- Job: presses cheese onto the toothed drum of a hand grater when squeezed toward the handle.
- Datum: drum axis at mid-length; y toward the hinge, z up.
- Hinge: 3.4 mm pin at y 146, z 8.5, between cheeks 12.6 mm apart.
- Drum: teeth sweep a radius of 20.7 mm, plus 0.25 mm of play. No more than 2 mm of cheese should remain.
- Hopper inside, at z 14: 58.2 mm wide, front wall at y -15.1. Rear wall through (y 26, z 9.7) and (28.5, 29), with a notch 24 mm wide whose floor, at z 30.5, is the stop.
- Handle: trough 22 mm wide inside up to y 70, then narrowing; ribs reach z 29 at y 40 and 25.5 at y 70.
- A soft thumb pad, 35.5 x 16.4 mm, sits near y 31, z 43, and must not peel off.
- Squeeze: 150 N between y 50 and 86. Bending is estimated to draw the plate's rear up to 1.8 mm toward the drum.
- Clear, food-safe, washable; 100,000 yearly.

A squeeze loads this arm as a beam between hinge and cheese, so it is an inverted trough with a 3 mm roof and 3.2 mm walls. It is moulded in clear copolyester. It leaves the mould tilted by 20 degrees, so that a slide can hollow the nose from the rear, passing under the arm, and no thick lump stands over the plate.

The press plate is 2.4 mm thick and concave, with a radius of 23.2 mm set off the drum's centre. It stands 1.2 mm from the teeth at the front and 3.0 mm at the rear lip. An even 1.2 mm would close at the rear when the arm bends. The price is a thicker leftover there, beyond the 2 mm wanted. The plate clears the hopper's sides by 0.5 mm at the foot of its lip and by more above.

The lower edge lands on the notch floor before the plate can reach the teeth. The heel is solid around a 3.5 mm hole. The thumb pad gets a recess 1.3 mm deep and two 3 mm holes that key it.

The model, in CadQuery:

```python
"""Presser arm."""

import math
import cadquery as cq

WALL = 2.4
DRAFT = 2
FAR = 80  # beyond any piece
HOPPER_X = 31.5
HOPPER_FRONT = -17.5
FRONT_BOW = 1.5
REAR_BOW = 0.5
NOTCH_Z = 30.5
PIVOT_Y, PIVOT_Z = 146, 8.5
CHEEK_X = 6.3
WAIST_Y = 70
EYE_D = 3.5
FORK_Y = 133
ARM_X, ARM_ROUND, ROOF, ARM_WALL, ARM_PLAY = 10, 8, 3, 3.2, 0.5
CROWN = (-5, 22), (1, 34), (8, 42.5), (15, 45.3), (31, 43.2), (50, 42.8), (86, 37.2), (106, 31.5), (126, 23.5), (PIVOT_Y + 6, 11)
ARM_EDGE = (40, NOTCH_Z), (70, 27), (100, 18), (125, 10.5)  # inside the handle
HEEL_R, HEEL_SLOPE, KNEE_Y = 4, 28, 27.5
ARM_DRAW = 20  # the arm leaves its mould leaning back, so that a slide can core the nose
POCKET_X, WEB_FOOT = 6, (4.3, 25.3)
PLATE_GAP, PLATE_PLAY, PLATE_REAR, PLATE_SLOPE = 1.2, 0.8, 25.3, 60
PLATE_R, NEAREST = 23.2, 120  # the plate comes nearest to the teeth at this angle, and opens to the rear, which a squeeze draws forward
LIP_Z, LIP_EDGE = 7.5, (10.2, 11.4)  # the plate's rear lip fills the wedge between drum and wall
PAD_AT = (31, 43)
PAD_SUNK = 1.3
PAD = (0, -18.5), (6, -11), (8.2, 2), (6.5, 12.5), (0, 17)
PEG_D, PEG_Y, PEG_Z = 3, (9, 14), 38  # keys of the pad
TIP_R = 20.65


def tan(degrees):
    return math.tan(math.radians(degrees))


def polar(r, degrees, about=(0, 0)):
    return about[0] + r * math.cos(math.radians(degrees)), about[1] + r * math.sin(math.radians(degrees))


def waisted(front, tail, tail_y, y):
    """Half the width of handle or arm, which narrow toward the hinge."""
    share = min(max(y - WAIST_Y, 0) / (tail_y - WAIST_Y), 1)
    return front - (front - tail) * math.sin(share * math.pi / 2) ** 2


def trough(spine, widths, rounding, wall=0, floor=0, stations=20):
    """A drafted U section lofted along a spine (y, z), round side up. wall, floor: the room inside it."""
    line = cq.Edge.makeSpline([cq.Vector(*p) for p in spine])
    sections = []
    for k in range(stations + 1):
        inward = line.tangentAt(k / stations).cross(cq.Vector(0, 0, 1))
        at = line.positionAt(k / stations) + inward * floor
        half = waisted(*widths, at.x) - wall
        high = rounding * waisted(*widths, at.x) / widths[0] - floor
        z, foot = at.y - high, half + FAR * tan(DRAFT)
        side = [(half, z), (half - 0.87 * abs(high) * tan(DRAFT), z + 0.87 * high), (0.45 * half, z + 1.165 * high)]
        section = (
            cq.Workplane("XZ", origin=(0, at.x, 0))
            .bezier(side + [(-x, h) for x, h in side[::-1]])
            .lineTo(-foot, z - FAR)
            .lineTo(foot, z - FAR)
            .close()
        )
        sections.append(section.val())
    return cq.Workplane(obj=cq.Solid.makeLoft(sections))


def arm_body(wall=0, floor=0):
    return trough(CROWN, (ARM_X, CHEEK_X - ARM_PLAY, FORK_Y + 6), ARM_ROUND, wall, floor, 32)


PLATE_AT = polar(TIP_R + PLATE_GAP - PLATE_R, NEAREST)  # the centre of the plate's arc


def plate_line():
    """The plate's face: from the front, over the drum, and off at a tangent to the lip."""
    front, crown, leave = (polar(PLATE_R, angle, PLATE_AT) for angle in (150, 90, 90 - PLATE_SLOPE))
    return front, crown, leave, (leave[0] + (leave[1] - LIP_Z) / tan(PLATE_SLOPE), LIP_Z)


def drawn_from(y, z):
    """A plane square to the way in which the arm leaves its mould."""
    return cq.Plane(origin=(0, y, z), xDir=(1, 0, 0), normal=(0, *polar(1, 90 - ARM_DRAW)))


def behind_web():
    """Where the arm is hollow: from the sloping web in its nose to the solid heel."""
    heel = PIVOT_Y - HEEL_R
    floor = polar(7, -ARM_DRAW - 5, WEB_FOOT)
    return (
        cq.Workplane("YZ")
        .polyline([WEB_FOOT, floor, (floor[0], 0), (heel, 0), (heel - 3, FAR), polar(FAR - 20, 90 - ARM_DRAW, WEB_FOOT)])
        .close()
        .extrude(FAR, both=True)
    )


def arm_side():
    """The side view that bounds the arm: press plate, lower edge, heel."""
    pivot = (PIVOT_Y, PIVOT_Z)
    front, crown, leave, lip = plate_line()
    chin, back = polar(HEEL_R, -110, pivot), polar(HEEL_R, 90 - HEEL_SLOPE, pivot)
    return (
        cq.Workplane("YZ")
        .moveTo(*front)
        .threePointArc(crown, leave)
        .lineTo(*lip)
        .lineTo(PLATE_REAR, LIP_EDGE[0])
        .lineTo(PLATE_REAR, LIP_EDGE[1])
        .lineTo(KNEE_Y, NOTCH_Z)
        .lineTo(*ARM_EDGE[0])
        .spline([*ARM_EDGE[1:], chin], tangents=[(1, 0), polar(1, -20)], includeCurrent=True)
        .threePointArc(polar(HEEL_R, 0, pivot), back)
        .lineTo(*polar(1.5 * FAR, 180 - HEEL_SLOPE, back))
        .lineTo(front[0], FAR)
        .close()
        .extrude(FAR, both=True)
        .edges(cq.selectors.NearestToPointSelector((0, KNEE_Y, NOTCH_Z)))
        .fillet(1.5)
    )


def drop():
    """The outline of the thumb pad, carried down through the arm's roof."""
    half = cq.Edge.makeSpline([cq.Vector(*p) for p in PAD], tangents=[cq.Vector(1, 1), cq.Vector(-1, 0)])
    outline = cq.Sketch().face(cq.Wire.assembleEdges([half, half.mirror("YZ")])).clean()
    return cq.Workplane(drawn_from(*PAD_AT)).placeSketch(outline).extrude(12, both=True)


def pegs():
    above = cq.Workplane(origin=(0, 0, PEG_Z)).box(2 * FAR, 2 * FAR, FAR, centered=(True, True, False))
    return (
        cq.Workplane(drawn_from(*PAD_AT))
        .workplane(offset=-8)
        .pushPoints([(0, y) for y in PEG_Y])
        .circle(PEG_D / 2)
        .extrude(16)
        .intersect(above)
    )


def press_plate():
    """Plan with straight sides and bowed ends, cut to the side view of the plate."""
    edge = PLATE_REAR, LIP_EDGE[1]
    wedge = (
        cq.Workplane("YZ")
        .polyline([(0, 0), (FAR, 0), polar(10, -ARM_DRAW - 5, edge), polar(-10, -ARM_DRAW - 5, edge)])
        .close()
        .extrude(FAR, both=True)
    )
    plate_side = cq.Workplane("YZ").center(*PLATE_AT).circle(PLATE_R + WALL).extrude(FAR, both=True).union(wedge)
    inset = WALL + PLATE_PLAY
    half, front, rear = HOPPER_X - inset, HOPPER_FRONT + inset, PLATE_REAR + 0.5
    return (
        cq.Workplane("XY")
        .moveTo(-half, front)
        .threePointArc((0, front - FRONT_BOW), (half, front))
        .lineTo(half, rear)
        .threePointArc((0, rear + REAR_BOW), (-half, rear))
        .close()
        .extrude(NOTCH_Z)
        .edges("|Z")
        .fillet(2)
        .intersect(plate_side)
    )


def plain_arm():
    """The arm before the pad's recess is sunk."""
    outline = cq.Sketch().rect(2 * POCKET_X, 20).vertices().fillet(3)
    pocket = (
        cq.Workplane(drawn_from(*WEB_FOOT))
        .workplane(offset=-10)
        .placeSketch(outline.moved(cq.Location(cq.Vector(0, -WALL - 0.6 - 10, 0))))
        .extrude(40, taper=-DRAFT / 2)
    )
    room = arm_body(ARM_WALL, ROOF).intersect(behind_web())
    eye = cq.Workplane("YZ", origin=(-FAR, PIVOT_Y, PIVOT_Z)).circle(EYE_D / 2).extrude(2 * FAR)
    return arm_body().cut(pocket).cut(room).union(press_plate()).intersect(arm_side()).cut(eye)


def make_presser_arm():
    recess = drop().cut(arm_body().translate((0, 0, -PAD_SUNK)))
    return plain_arm().cut(recess).cut(pegs())


result = make_presser_arm()
```
